A hinged hood closes the front of a cart's battery box. Two small connecting pieces hold its upper lip to the edge of the plate above. Undoing the upper screws must free the hood, with the pieces staying on it.

- Datum: an M4 thread in the plate's edge. The edge ends 10 mm above it.
- The hood's lip has an M4 thread 22 mm below the datum, its face flush with the plate's edge. As the hood is folded sheet, this may be 1 mm out in height.
- The hood's top runs outward from the lip 35 mm below the datum.
- Somebody pulling at the hood puts up to 30 N on each piece, straight outward.
- Seen from outside, handled often, indoors.
- Quantity: 200 a year.

Both threads lie in one plane, so a flat strap is enough: 1.5 mm 304, laser cut and tumbled, with no paint for the screw heads to chip.

It is 32 × 10 mm with fully round ends, so there are no corners to catch a hand. It reaches 5 mm above the upper thread and stays on the plate's edge. The 10 mm width carries the 7 mm heads of M4 screws.

The upper hole is a plain 4.5 mm. The lower one is a 7 × 4.5 mm slot, which takes up 1.25 mm either way, more than the fold's 1 mm. The lower screw is set once and stays tight; after that the upper hole always meets its thread.

A 30 N pull outward bends the strap from the edge of the upper screw's head: 30 × 18.5 = 555 N mm. On a 10 × 1.5 mm section that is about 150 MPa, below the yield of 304.

The part in OpenSCAD (millimetres):

```openscad
// Hood link. +y is up, the datum thread is at y = 11, and z = 0 lies on the plate's edge.

$fn = 96;

BOX_T = 1.5;
SLOT_L = 7;  // slots take up what the bends stray
LINK_W = 10;
LINK_PITCH = 22;
CLEAR_M4 = 4.5;

// Upright slot, length is between the centres of its ends
module slot(length, width) {
    hull()
        for (y = [-length / 2, length / 2])
            translate([0, y])
                circle(d = width);
}

linear_extrude(BOX_T)
    difference() {
        slot(LINK_PITCH, LINK_W);
        translate([0, LINK_PITCH / 2])
            circle(d = CLEAR_M4);
        translate([0, -LINK_PITCH / 2])
            slot(SLOT_L - CLEAR_M4, CLEAR_M4);
    }
```
